Users bolt their grippers to this part, the end of a 4 kg robot arm, and change them often. It sits on the output ring of a small gearbox. Height 0 is that ring's end face.

- Tool side, at height 9: ISO 9409-1-31.5-4-M5, with 40 h8 pilot, 20 H7 recess, four M5 at 45° on a 31.5 circle and a 5 H7 pin hole at 0°.
- Gearbox ring: Ø36 with a 0.5 mm chamfer, free for 2 mm below height 0. On a 29 circle it has places every 36°: 3 mm pin holes at 0° and 180°, M3 threads at the other eight.
- Round it, the fixed housing has a 54 mm bore and a 60 mm rim that ends at height 3.5.
- Torque 12 N m at the peak.
- Grease behind the ring's open centre must not reach the work. The opening is 9 mm wide; a spacer stands 1.1 mm out of it, inside a 9 x 1.5 O-ring.
- A visible zero mark for a 2.5 mm blade, at 0°, in line with a groove 1 mm deep in the housing's rim.
- 1,500 a year, indoors.

The tool faces must stay bare and accurate through many changes, so I take stainless 303, turned from bar. Pilot, recess and face come from one chucking and run true to each other.

Behind, a socket 1.5 mm deep takes the Ø36 ring. Its lead-in of 0.45 mm and the ring's chamfer leave 0.55 mm that centres the part. A 46 mm neck clears the 54 bore, and a 60 mm disc covers the housing's rim with a 0.5 mm gap.

Of the eight M3 places, those at 36° and 144° and their opposites lie only 9° from the M5 threads, so I use the other four. Their seats are 3.5 mm deep, so the heads stay below the tool face. One 3 mm pin backs them: even alone it would see 12 / 0.0145 = 830 N, or 117 MPa in shear.

The centre stays closed. Between the 6 mm recess and the O-ring's seat behind it, 1.8 mm of metal keeps the grease in. The zero groove is cut in the rim, with the centre of its round end at radius 28.5, which gives it straight sides 1.5 mm deep. With that centre on the rim itself, at radius 30, it would be only a half-round notch: 1 mm in, where the blade must reach, it would be 1.5 mm wide, and the 2.5 mm blade couldn't enter.

The part in build123d (millimetres):

```python
"""Tool flange. The origin lies on its axis, 65 mm behind the tool face: the brief's height 0 is z = 56 here."""

import math
from collections import namedtuple
from functools import cache
from build123d import *

FLANGE_REACH = 65
X, Y, Z = Vector(1, 0, 0), Vector(0, 1, 0), Vector(0, 0, 1)
LEAD_IN = 0.5
ZERO_MARK, ZERO_MARK_DEPTH = 2.5, 1  # a setting blade drops into the grooves on both sides of a joint at its zero
PITCH = {3: 0.5, 4: 0.7, 5: 0.8, 6: 1, 8: 1.25, 10: 1, 12: 1, 24: 1.5}
CLEAR = {3: 3.4, 4: 4.5, 5: 5.5, 6: 6.6, 8: 9}
DRILL_POINT = 140
WRIST_R = 30
NOSE_FRONT = -59.5
J6_SEAT = -39
TOOL_PCD, TOOL_PILOT, TOOL_RECESS = 31.5, 40, 20  # ISO 9409-1-31.5-4-M5
O_RING_GROOVE = 1.2
O_RING_WIDTH = 2
MINI_L = 17
MINI_OUT_D = 36
MINI_OUT_PCD = 29
MINI_OUT_O_RING = 9


def polar(radius, angle):
    return radius * math.cos(math.radians(angle)), radius * math.sin(math.radians(angle))


def bolt_circle(pcd, count, start=0, centre=(0, 0)):
    spots = [polar(pcd / 2, start + 360 * k / count) for k in range(count)]
    return [(centre[0] + u, centre[1] + v) for u, v in spots]


def at_z(z, spots):
    return [Vector(x, y, z) for x, y in spots]


def frame(origin, z_dir, x_dir=None):
    return Plane(origin, x_dir or (Y if abs(z_dir.X) > 0.5 else X), z_dir).location


def outline(corners, radius=0):
    turning = sum(a[0] * b[1] - b[0] * a[1] for a, b in zip(corners, corners[1:] + corners[:1]))
    with BuildSketch() as shape:
        Polygon(*(corners if turning > 0 else corners[::-1]), align=None)
        if radius:
            fillet(shape.vertices(), radius)
    return shape.sketch


ADD = Mode.ADD
CUT = Mode.SUBTRACT


def broken(profile, size=LEAD_IN):
    """A turned profile of (diameter, z) corners, counter-clockwise, as (radius, z) with its outside corners chamfered."""
    corners, out = [Vector(d / 2, z) for d, z in profile], []
    for before, here, after in zip(corners[-1:] + corners, corners, corners[1:] + corners[:1]):
        a, b = here - before, after - here
        if size and here.X and a.normalized().cross(b.normalized()).Z > 0.99:
            edge = min(size, 0.3 * a.length, 0.3 * b.length)
            out += [here - a.normalized() * edge, here + b.normalized() * edge]
        else:
            out.append(here)
    return [(p.X, p.Y) for p in out]


def turned(profile, edge=LEAD_IN, mode=ADD):
    revolve(Plane.XZ * outline(broken(profile, edge)), Axis.Z, mode=mode)


def tube(bore, outside, z0, z1):
    return [(bore, z0), (outside, z0), (outside, z1), (bore, z1)]


Feature = namedtuple("Feature", "name kind size depth out points")


def tap_drill(d):
    return round(d - PITCH[d] + 0.001, 1)


def through(d, thickness):
    """The depth of a thread that is tapped right through."""
    return thickness + 2 * PITCH[d]


@cache
def hole_shape(kind, d, depth):
    with BuildPart() as hole:
        if kind in ("tap", "drill"):
            core, end = (tap_drill(d), depth + 2 * PITCH[d]) if kind == "tap" else (d, depth)
            point = core / 2 / math.tan(math.radians(DRILL_POINT / 2))
            turned([(0, -end - point), (core, -end), *([(core, -depth), (d, -depth)] if kind == "tap" else []), (d, 0), (0, 0)], 0)
        elif kind == "ream":
            turned([(0, -depth - 1 - d / 2 / math.tan(math.radians(DRILL_POINT / 2))), (d - 0.2, -depth - 1), (d - 0.2, -depth), (d, -depth), (d, 0), (0, 0)], 0)
        elif kind == "bore":
            turned([(0, -depth), (d, -depth), (d, -LEAD_IN), (d + 2 * LEAD_IN, 0), (0, 0)], 0)
        else:
            turned(tube(0, d, -depth, 0), 0)
    return hole.part


def machine(features):
    for f in features:
        if f.kind == "face":
            split(bisect_by=Plane(f.points[0], z_dir=f.out), keep=Keep.BOTTOM)
        elif f.kind == "pocket":
            extrude(f.points * f.size, f.depth, dir=-f.out, mode=CUT)
        else:
            add([frame(p, f.out) * hole_shape(f.kind, f.size, f.depth) for p in f.points], mode=CUT)


def zero_mark(axis, start, end, out, depth=ZERO_MARK_DEPTH):
    start, end = Vector(start), Vector(end)
    with BuildSketch() as groove:
        SlotCenterToCenter((end - start).length, ZERO_MARK)
    return Feature(f"zero mark of J{axis}", "pocket", groove.sketch, depth, out, Plane((start + end) / 2, end - start, out))


MINI_OUT_PINS = bolt_circle(MINI_OUT_PCD, 2)
MINI_OUT_BOLTS = [spot for k, spot in enumerate(bolt_circle(MINI_OUT_PCD, 10)) if k % 5]
J6_OUTPUT, TOOL_SCREW_SEAT = MINI_L - J6_SEAT, FLANGE_REACH - 3.5
DRIVING_PINS, TOOL_FLANGE_BOLTS = MINI_OUT_PINS[1:], [MINI_OUT_BOLTS[k] for k in (1, 2, 5, 6)]
TOOL_FLANGE_PROFILE = [(0, J6_OUTPUT + O_RING_GROOVE), (MINI_OUT_O_RING + 2 * O_RING_WIDTH, J6_OUTPUT + O_RING_GROOVE), (MINI_OUT_O_RING + 2 * O_RING_WIDTH, J6_OUTPUT),
                       (MINI_OUT_D, J6_OUTPUT), (MINI_OUT_D, J6_OUTPUT - 1.5), (46, J6_OUTPUT - 1.5), (46, 0.5 - NOSE_FRONT), (2 * WRIST_R, 0.5 - NOSE_FRONT), (2 * WRIST_R, FLANGE_REACH - 2),
                       (TOOL_PILOT, FLANGE_REACH - 2), (TOOL_PILOT, FLANGE_REACH), (TOOL_RECESS, FLANGE_REACH), (TOOL_RECESS, FLANGE_REACH - 6), (0, FLANGE_REACH - 6)]
TOOL_FLANGE_FEATURES = [
    Feature("tool threads", "tap", 5, through(5, 10.5), Z, at_z(FLANGE_REACH, bolt_circle(TOOL_PCD, 4, 45))),
    Feature("tool pin 5 H7", "ream", 5, 11.5, Z, [Vector(TOOL_PCD / 2, 0, FLANGE_REACH)]),
    Feature("output screws", "drill", CLEAR[3], 10, Z, at_z(FLANGE_REACH, TOOL_FLANGE_BOLTS)),
    Feature("output screw seats", "flat", 6, FLANGE_REACH - TOOL_SCREW_SEAT, Z, at_z(FLANGE_REACH, TOOL_FLANGE_BOLTS)),
    zero_mark(6, (WRIST_R - 1.5, 0, FLANGE_REACH - 2), (WRIST_R + 3, 0, FLANGE_REACH - 2), Z, 3.5),  # its sides run straight to below the blade's edge, 1 mm in
    Feature("driving pin", "ream", 3, 4.5, -Z, at_z(J6_OUTPUT, DRIVING_PINS)),
]
profile = TOOL_FLANGE_PROFILE
features = TOOL_FLANGE_FEATURES
edge = LEAD_IN
grooves = ()

with BuildPart() as piece:
    turned(profile, edge)
    for groove in grooves:
        turned(groove, 0, CUT)
    machine(features)

result = piece.part
```
